Between a wrist reducer and the next link of a robot arm, this part passes on up to 36 N m and keeps grease in. Measure outward from the reducer's output face. That output ring is 39 mm across, stands free for at least 1.5 mm behind the face, and has six M4 threads and, midway between two of them, a 3 mm dowel hole on the same 25 mm circle. The link's socket has a 74 mm bore from −1.5 mm to a shoulder at 6.5 mm, eight radial M3 screws at 2.8 mm and a 3 mm slot for a radial dowel at 2.5 mm, midway between two of the screws. A cable tube is pressed in along the axis, 10.54 mm across, with a 16 mm head 1.5 mm thick, 13 mm across its flats, that stops at 6.5 mm. Grease must not reach the M4 holes. Loose wires end in a tie held by one M3 screw, 30 mm off the axis. The quantity is 1,500 a year.

All its fits are round and concentric, so I turn it from 6061 bar, then mill, drill and tap it, and anodise it.

The outside is a 73.93 mm spigot that stops on the socket's shoulder. A recess of 39.04 mm, 1.5 mm deep, centres it on the reducer's ring. Six M4 screws hold it there. At 12.5 mm radius, 36 N m makes 2.9 kN. The dowel alone would be stressed at 410 MPa, so friction should carry it: at a coefficient of 0.15 each screw must clamp with 3.2 kN.

The web under the screws is 4.5 mm thick, and the rim stays 8 mm thick to hold the radial threads and the wire tie's screw. An O-ring groove in the face lies inside the screw circle, so the grease stops before the holes. In the middle, a raised hub has a 10.5 mm bore for the tube and a 13.02 mm slot that keys its head.

CAD program (build123d, mm):

```python
"""Small output flange. The reducer's output face is at z = -61.5, and outward is -z. Many of the sizes listed belong to other parts of the joint."""

import math
from types import SimpleNamespace
from build123d import *

PITCH = {2.5: 0.45, 3: 0.5, 4: 0.7, 5: 0.8, 6: 1, 8: 1.25}
CLEAR = {2.5: 2.9, 3: 3.4, 4: 4.5, 5: 5.5, 6: 6.6, 8: 9}
SPIGOT_PLAY = 0.04  # over the output ring's diameter, in the recess that centres on it
DOWEL_TIGHT, DOWEL_PLAY = 0.02, 0.02  # off the hole that holds a dowel; over the tube head's flats, in their slot
LEAD_IN = 0.5
SEAM_GAP = 0.5  # between a socket's end and its neighbour
HEAD_SUNK = 0.2  # the radial screws' heads lie this far under the socket's outside
STACK_FOOT = -8.5  # the stator's iron stands here
PLATE_THICK = 11
PLATE_SPIGOT = 3
TUBE_SEAT = 0.5
TUBE_HEAD = 1.5
O_RING, O_RING_DEPTH = 1.5, 1.15  # the cord, and its groove's depth
FACE_GROOVE = 2  # wide, in the output flange; its O-ring keeps the reducer's grease from the screw holes
WHEEL_DROP = 3.5  # the shaft's end, below the deck
TRACK_RISE = 8.5  # the encoder tracks, above the deck
RING_HUB = 5
TUBE_RISE = TRACK_RISE + RING_HUB
ANCHOR, ANCHOR_HALF, ANCHOR_SCREW = (6.5, 1.2), 4, (3, 6)  # the loop's tie anchor: wide and thick; from its middle to its screw and to its tie


def joint_size(**sizes):
    j = SimpleNamespace(**sizes)
    j.r = j.d / 2
    j.front = -j.out + SEAM_GAP  # the housing's front face
    j.root = j.port - j.band  # where the port's lip begins
    j.lip_r = j.r - j.band_thick
    j.spigot_r = j.socket_r - j.seam_play / 2
    j.face = -j.out - 1.5  # the reducer's output face
    j.seat = j.face + j.flange_at + j.flange_thick  # the shoulder that carries the reducer
    j.ledge = j.deck - PLATE_THICK
    j.rear_bearing = j.ledge - PLATE_SPIGOT
    j.shaft_end = j.deck - WHEEL_DROP
    j.stack_top = STACK_FOOT + j.stack
    j.web_back = j.face - j.web
    j.recess_r = j.pin_r - 1.5
    j.back = -j.out - j.band  # the output flange's back
    j.tube_top = j.deck + TUBE_RISE
    j.wire_x = j.room_r - j.wire_inset
    return j


SMALL = joint_size(  # J4 to J6
    name="Small", d=84, out=60, port=57.5, top=56, rim=34, slant=15, cap_wall=2, blend=13,
    band=8, band_thick=1.5, socket_r=37, seam_play=0.07, shoulder_r=34.5, seam_screw=(3, 8), seam_count=8, seam_row=4.3, seam_dowel=(3, 6),
    gear=14, gear_d=73, gear_body_d=56, output_d=39, gear_bore=11, race=14, flange_at=20, flange_thick=7, tilt=41,
    spline_d=50, cup_d=36, gear_length=34, cam=(6, 5), gear_screw=(4, 16), gear_circle=32.5, gear_count=6,
    web=4.5, web_r=27, output_screw=(4, 12), output_circle=12.5, output_count=6, output_dowel=(3, 8), face_ring=15,
    bearing=(25, 37), bearing_name="BEARING 6805", seal_d=32, shaft_bore=13, shaft_screw=(2.5, 10), shaft_circle=10.25, nose=-30,
    stator_d=60, stator_bore=39, stack=9, winding=4, winding_d=55.5, magnet_bore=28,
    deck=21, room_r=38.5, fold=3, plate_screw=(3, 20), plate_circle=34, plate_first=85, standoff_r=32, standoff_first=35, post_r=34.8, post_first=60, cap_screw=8,
    pin_r=28, brake_angle=120, brake_side=-1, hub_r=13.5, slip_r=18.5, slip_newtons=25, wheel_screw=(2.5, 16), spokes=3, motor_track=(16, 20.5), output_track=(10, 15),
    tube=(10, 8), tube_head=(16, 13), tube_bearing=("6700", 15), board_r=37, notch_x=28, channel=12.5, wire_inset=2.7, turn_r=7.2, anchor_r=30,
    terminal_pitch=3.5, bus_plug=(24.5, -18.5, 36),
    rated=14, peak=36, speed=360,
    motor="frameless servo motor 60 x 9, 48 V 150 W, 0.24 N m at 6000 rpm, 12 slots 10 poles, with thermistor",
    grams=dict(outer=170, inner=85, spline=50, cup=18, cam=37, stator=115, magnet=35, bearing=11, tube_bearing=2, motor_ring=12, output_ring=10))
DOWN = (Align.CENTER, Align.CENTER, Align.MAX)


def polar(r, angle):
    return r * math.cos(math.radians(angle)), r * math.sin(math.radians(angle))


def circle_of(r, count, first=0):
    return [polar(r, first + 360 * k / count) for k in range(count)]


def on(z, points, flipped=False):
    """Places on the level z, looking up or down."""
    return [Pos(x, y, z) * Rot(180 * flipped, 0, 0) for x, y in points]


def broken(points):
    """An outline whose corners (u, v, c) are chamfered by c."""
    out = []
    for before, (u, v, *c), after in zip(points[-1:] + points[:-1], points, points[1:] + points[:1]):
        for q in (before, after) if c else ():
            share = c[0] / math.hypot(q[0] - u, q[1] - v)
            out.append((u + (q[0] - u) * share, v + (q[1] - v) * share))
        out += [] if c else [(u, v)]
    return out


def sketch(points, plane=Plane.XY):
    return plane * Face(Wire.make_polygon(broken(points)))


def turned(points, mode=Mode.ADD):
    """Revolves a section of (r, z) corners about z."""
    revolve(sketch(points, Plane.XZ), Axis.Z, mode=mode)


def ring(inner, outer, z0, z1):
    return [(inner, z0), (outer, z0), (outer, z1), (inner, z1)]


def drilled(d, depth):
    Cylinder(d / 2, depth, align=DOWN, mode=Mode.SUBTRACT)


def thread_depths(m, engaged):
    """How deep a blind hole is tapped and drilled for a screw that enters so far."""
    tap = round(engaged + 1.5 * PITCH[m] + 0.1, 1)
    return tap, round(tap + 1.5 * PITCH[m] + 0.2, 1)


def tapped(m, engaged):
    tap, drill = thread_depths(m, engaged)
    drilled(m, tap)
    drilled(m - PITCH[m], drill)


def seam_places(j, r):
    return [Rot(0, 0, 360 * (k + 0.5) / j.seam_count) * Pos(r, 0, -j.seam_row) * Rot(0, 90, 0) for k in range(j.seam_count)]


def key_place(j, r):
    """On the radial dowel that clocks a seam and takes the shocks of its torque"""
    return Pos(r, 0, -j.band / 2) * Rot(0, 90, 0)


def key_foot(j):
    return j.lip_r - 1 - j.seam_dowel[1]


def seam_engaged(j):
    return j.spigot_r - (j.lip_r - HEAD_SUNK - j.seam_screw[1])


def spigot_holes(j, seam, bore_r=None):
    """Blind, or through to the spigot's bore."""
    with Locations([seam * p for p in seam_places(j, j.spigot_r)]):
        if bore_r:
            drilled(j.seam_screw[0], j.spigot_r - bore_r + 0.5)
        else:
            tapped(j.seam_screw[0], seam_engaged(j))
    with Locations(seam * key_place(j, j.spigot_r)):
        drilled(j.seam_dowel[0] - DOWEL_TIGHT, j.spigot_r - (bore_r or key_foot(j)) + 0.5)


def output_holes(j):
    return circle_of(j.output_circle, j.output_count)


def output_dowel_at(j):
    return polar(j.output_circle, 180 / j.output_count)


def face_groove(j):
    """Inner and outer radius: the O-ring lies against the outer wall, where the grease presses it."""
    outer = j.face_ring / 2 + O_RING
    return outer - FACE_GROOVE, outer


def flange_section(j):
    seat, pilot = (j.tube[0] + TUBE_SEAT) / 2, j.output_d / 2 + SPIGOT_PLAY / 2
    return [(seat, j.face, 0.3), (pilot, j.face), (pilot, -j.out, 0.3), (j.spigot_r, -j.out, 0.3), (j.spigot_r, j.back, LEAD_IN), (flange_hub_r(j), j.back),
            (flange_hub_r(j), j.back - TUBE_HEAD), (seat + 0.3, j.back - TUBE_HEAD), (seat + 0.3, j.back), (seat, j.back + 0.3)]


def flange_hub_r(j):
    return j.tube_head[0] / 2 + 0.5


def anchor_place(j):
    """On the output flange's back, looking out of it; the lead runs along x."""
    return Pos(0, j.anchor_r, j.back) * Rot(180, 0, 0)


def anchor_screw_place(j, lift=0):
    return anchor_place(j) * Pos(-ANCHOR_HALF, 0, lift)


j = SMALL

with BuildPart() as part:
    turned(flange_section(j))
    turned(ring(flange_hub_r(j), j.web_r, j.back, j.web_back), Mode.SUBTRACT)
    turned(ring(*face_groove(j), j.face - O_RING_DEPTH, j.face), Mode.SUBTRACT)
    with Locations((0, 0, j.back)):  # the slot for the cable tube's head
        Box(2 * j.web_r, j.tube_head[1] + DOWEL_PLAY, TUBE_HEAD, align=DOWN, mode=Mode.SUBTRACT)
    with Locations(on(j.face, output_holes(j))):
        drilled(CLEAR[j.output_screw[0]], j.web)
    with Locations(on(j.face, [output_dowel_at(j)])):
        drilled(j.output_dowel[0] - DOWEL_TIGHT, j.web)
    with Locations(anchor_screw_place(j)):
        tapped(ANCHOR_SCREW[0], ANCHOR_SCREW[1] - ANCHOR[1])
    spigot_holes(j, Pos(0, 0, -j.out))

result = part.part
```
